Five leads cross a flat pad inside a robot's upper arm, just before an elbow that turns 125° each way. They are 10, 7, 6, 6 and 6 mm thick, lie side by side from 23.5 mm on one side of the pad's middle to 21.5 mm on the other, and reach 11 mm above it. This piece must keep them near the pad without gripping them, because the elbow's twist has to spread along their length. The pad is 102 × 24 mm, with two M4 threads 10.5 mm deep, 39 mm each side of the middle. The arm needs one, so 100 a year, and the place is dry and closed.

Not gripping is the whole task, so I draw a bridge and no grooves. The passage is 66 mm wide and 12 mm high. The leads take 45 mm of the width, and the thickest has 2 mm over it if it lies on the pad, so each can roll and slide.

The bridge is 90 × 12 × 16 mm, which fits on the pad. That leaves a 4 mm roof and legs 12 mm long, each with a 4.5 mm hole straight through for its screw. The roof meets the legs in R4 corners. It only carries the weight and spring of the leads, so PA12 is strong enough and doesn't cut their jackets as a metal edge might. But the leads slide over both mouths of the passage at every swing of the elbow, and square edges would chafe them there, so the guide's roof and legs are rounded to R1.5 at both mouths. Printed from powder, it needs no tool.

The model, in CadQuery:

```python
"""Cable guide."""

import cadquery as cq

CLEARANCE = {3: 3.4, 4: 4.5, 5: 5.5, 6: 6.6, 8: 9, 10: 11, 12: 13.5}

COMB = (90, 12, 16)
COMB_SCREWS = (-39, 39)
GUIDE_WAY = (66, 12, 4)
MOUTH = 1.5  # rounds both ends of the passage, where the leads slide


def cable_comb(way, size=COMB, screws=COMB_SCREWS):
    """X across the cables, which run through the way."""
    long, deep, tall = size
    return (
        cq.Workplane("XY")
        .box(long, deep, tall, centered=(True, True, False))
        .edges("|Z")
        .fillet(3)
        .cut(way)
        .faces(">Z")
        .workplane(origin=(0, 0, tall))
        .pushPoints([(x, 0) for x in screws])
        .hole(CLEARANCE[4])
    )


wide, high, corner = GUIDE_WAY

passage = (
    cq.Workplane("XY")
    .box(wide, 2 * COMB[1], 2 * high)
    .edges("|Y")
    .fillet(corner)
)

guide = cable_comb(passage)

# Edges of the passage in the front and back faces
guide = (
    guide.faces("<Y or >Y")
    .edges(
        cq.selectors.BoxSelector(
            (-wide / 2 - 1, -COMB[1], -1), (wide / 2 + 1, COMB[1], high + 1)
        )
    )
    .fillet(MOUTH)
)

result = guide
```
